On a crop-spraying drone, a spray boom hangs under a motor. You are designing the hanger between them. All heights are measured down from the arm's axis.

At the top is a blind socket of 12.15 mm bore, with its mouth at 46.8 and its floor at 30.8. An M3 bolt crosses it at 42.3, square to the arm. At the bottom, the boom's axis lies at 194. Its fitting has a 12.1 mm socket pointing up, with the floor at 184.5, and a 3 mm rivet crosses it at 174.5, in line with the arm. A hose fitting clips round the hanger at 70.

The boom weighs about 0.4 kg full. Hard landings reach 12 g, so allow 50 N on it in any direction. Pesticide drips on everything here. Quantity: 40,000 a year.

Two round sockets in line ask for a straight 12 mm tube. It is sawn from 6061-T6 to 152.7 mm, so it ends 0.5 mm short of each socket's floor, and anodised against the spray. The full 153.7 mm from floor to floor would leave no play at the ends: a tube cut 0.3 mm too long would bottom out before its holes line up with those for bolt and rivet.

The weakest place is the bolt's hole, just inside the upper socket: 50 N × 152 mm = 7.6 N·m. With the hole taken off, a 2 mm wall has a section modulus of 84 mm³, so the stress is 90 MPa against a yield near 276. A 1 mm wall would also pass, at about 135 MPa. The thicker one gives bolt and rivet twice the bearing length and resists dents, and the whole rod still weighs only 26 g.

The two 3.1 mm cross holes are a quarter turn apart, because the bolt runs across the arm and the rivet along it. One jig drills both, so the boom hangs square.

The part in FreeCAD (millimetres):

```python
"""End rod. X runs down from the arm's axis (x = 0), Y across the arm and Z along it."""

import FreeCAD as App
import Part
from FreeCAD import Vector

X, Y, Z = Vector(1, 0, 0), Vector(0, 1, 0), Vector(0, 0, 1)


def cross_hole(at, along, d, width):
    """A hole right through something of that width, whose middle is at."""
    return Part.makeCylinder(d / 2, width + 4, at - along * (width / 2 + 1), along)


POD_DEPTH = 27
SQUEEZED = 0.8
SINK_Z = -POD_DEPTH - SQUEEZED
SINK_T = 3
FIN_H = 8
ROD_D, ROD_WALL, BOOM_D = 12, 2, 16
ROD_PLAY = 0.5  # between each end of the end rod and its socket's floor, so that the cross holes line up
BOOM_DROP = 194
TEE_SEAT = 20
TEE_FLOOR = 1.5


def tee_floor(through):
    """How far from the crossing the branch tube of a tee ends."""
    return through / 2 + TEE_FLOOR


END_ROD = (SINK_T - SINK_Z, BOOM_DROP - tee_floor(BOOM_D))
SINK_BOLT = SINK_T + FIN_H + 3.5

start, end = END_ROD[0] + ROD_PLAY, END_ROD[1] - ROD_PLAY
holes = [
    cross_hole(X * (SINK_BOLT - SINK_Z), Y, 3.1, ROD_D),
    cross_hole(X * (END_ROD[1] - TEE_SEAT / 2), Z, 3.1, ROD_D),
]

part = Part.makeCylinder(ROD_D / 2, end - start, X * start, X)
part = part.cut(Part.makeCylinder(ROD_D / 2 - ROD_WALL, end - start, X * start, X))
for hole in holes:
    part = part.cut(hole)

result = part
Part.show(result)
```
